We need 30,000 of these conductors a year, each carrying 100 A outdoors from a line clamp to a contact leaf 35 mm wide. Taking the M10 leaf bolt's axis and the leaf's top face as datum, a steel hood lies 1.5 mm above the leaf and ends 19 mm behind the bolt. A 5 mm steel bracket carries the clamp: its rear face stands 32.5 mm behind the bolt, its underside is 3.5 mm up and its outer bend has a radius of 17 mm. The clamp's M10 carriage bolt is 59.5 mm up, its square neck (10.6 mm at most) reaches 1 mm past the bracket's rear face, and the clamp's seat is 24 mm high with 31 mm between its lips.

Steel already takes the forces here, so this piece only has to conduct and can be thin. I stamp it from 1.5 mm copper, which fills the gap under the hood, and make it 30 mm wide to lie between the seat's lips. That is 45 mm², or 28.5 beside the holes: 3.5 A/mm² at 100 A.

It runs flat under the hood, bends up on a 13 mm inside radius that starts just behind the hood's edge, and lies against the bracket's rear face. The radius is smaller than the bracket's outer 17 mm, so the two don't touch in the corner. Both holes are 11 mm square, which lets the carriage bolt's neck through at the clamp. Each end runs 13 mm past its bolt's axis, so the copper covers the whole height of the seat.

The part in build123d (millimetres):

```python
"""Upper strap. Origin on the leaf bolt's axis, 6.5 mm below the leaf's top face; x runs forward and z up."""

from build123d import *

PAD_T = 10
SQUARE_HOLE = 11
BAR_T = 5
STRIP_T = 1.5
STRAP_W = 30
UPPER_STRAP_R = 13
LAP = 13
TERMINAL_X = -30
TERMINAL_Z = 66
LEAF_Z = (PAD_T + STRIP_T) / 2
PLY = (BAR_T + STRIP_T) / 2  # from the middle of a bracket to the middle of its strap


def xz(point, y=0):
    return Vector(Vector(point).X, y, Vector(point).Y)


UPPER_STRAP = [(LAP, LEAF_Z + STRIP_T), (TERMINAL_X - PLY, LEAF_Z + STRIP_T), (TERMINAL_X - PLY, TERMINAL_Z + LAP)]
UPPER_CLAMP = Location((TERMINAL_X, 0, TERMINAL_Z), (0, -90, 0))


def bent(path, t, r, width, end_r=0):
    """A strip along a middle line, with inside radius r and, if wanted, round corners at its far end."""
    with BuildPart() as strip:
        with BuildLine() as middle:
            FilletPolyline(*map(xz, path), radius=r + t / 2)
        with BuildSketch(Plane(xz(path[0]), x_dir=(0, 1, 0), z_dir=xz(path[1]) - xz(path[0]))):
            Rectangle(width, t)
        sweep(path=middle.wire())
        if end_r:
            fillet([strip.edges().sort_by_distance(xz(path[-1], y))[0] for y in (-width / 2, width / 2)], end_r)
    return strip.part


def punched(strip, *bolts):
    """A bent strip with a square hole at each carriage bolt."""
    with BuildPart() as piece:
        add(strip)
        with Locations(*bolts):
            Box(SQUARE_HOLE, SQUARE_HOLE, 2 * BAR_T, mode=Mode.SUBTRACT)
    return piece.part


result = punched(bent(UPPER_STRAP, STRIP_T, UPPER_STRAP_R, STRAP_W), Pos(Z=LEAF_Z), UPPER_CLAMP)
```
